An electric motor in a model submarine is held by two O-rings inside a plastic housing with water outside. Its 16 W of waste heat has to cross the gap between can and housing, and the O-rings must stay apart. This part does both.

- Motor can: 35.8 mm in diameter, pushed in from the housing's open end after this part.
- Housing bore: 40.3 mm at its inner shoulder, opening by 0.55° a side toward the mouth.
- Room between the shoulder and the stop at the mouth: 40.5 mm.
- One O-ring of 3 mm cord at each end; each needs 4 mm of that length to spread.
- It goes in and out by hand; grease is allowed.
- 2,000 a year.

Air alone would insulate the motor: a 2.25 mm gap over this length resists by about 22 K/W, far too much for 16 W. Aluminium fills the gap with a metal that conducts well and weighs little. A plain ring of this size is quickly turned from tube.

The O-rings take 2 × 4 mm of the 40.5, which leaves a length of 32.5. The bore is 36, so the can passes with 0.1 mm a side. The outside follows the housing's taper, from 40.1 to 40.7 mm, 0.15 short of the wall all along. A cylinder would stand off at the wide end and lose contact where the gap grows. Grease fills both thin gaps.

A 0.5 mm chamfer in the bore at the wide end leads the can in.

CAD program (CadQuery, mm):

```python
"""Ring spacer. Greased inside and out, it leads the can's heat to the housing's wet wall.

Its narrow end is at z = 0, 4 mm from the housing's inner shoulder; z runs toward the mouth.
"""

import math
import cadquery as cq

MOTOR_BORE_R = 20.15
MOTOR_RING_ROOM = 4
SPACER_L = 32.5
SPACER_BORE, SPACER_PLAY, SPACER_CHAMFER, MOTOR_TUBE_DRAFT = 36, 0.15, 0.5, 0.55


def slope(angle):
    return math.tan(math.radians(angle))


def spacer_radius(z):
    """It follows the housing's tapered bore."""
    return MOTOR_BORE_R - SPACER_PLAY + slope(MOTOR_TUBE_DRAFT) * (MOTOR_RING_ROOM + z)


bore = SPACER_BORE / 2
spacer = (
    cq.Workplane("XZ")
    .polyline([
        (bore, 0),
        (spacer_radius(0), 0),
        (spacer_radius(SPACER_L), SPACER_L),
        (bore + SPACER_CHAMFER, SPACER_L),
        (bore, SPACER_L - SPACER_CHAMFER),
    ])
    .close()
    .revolve(360, (0, 0, 0), (0, 1, 0))
)

result = spacer
```
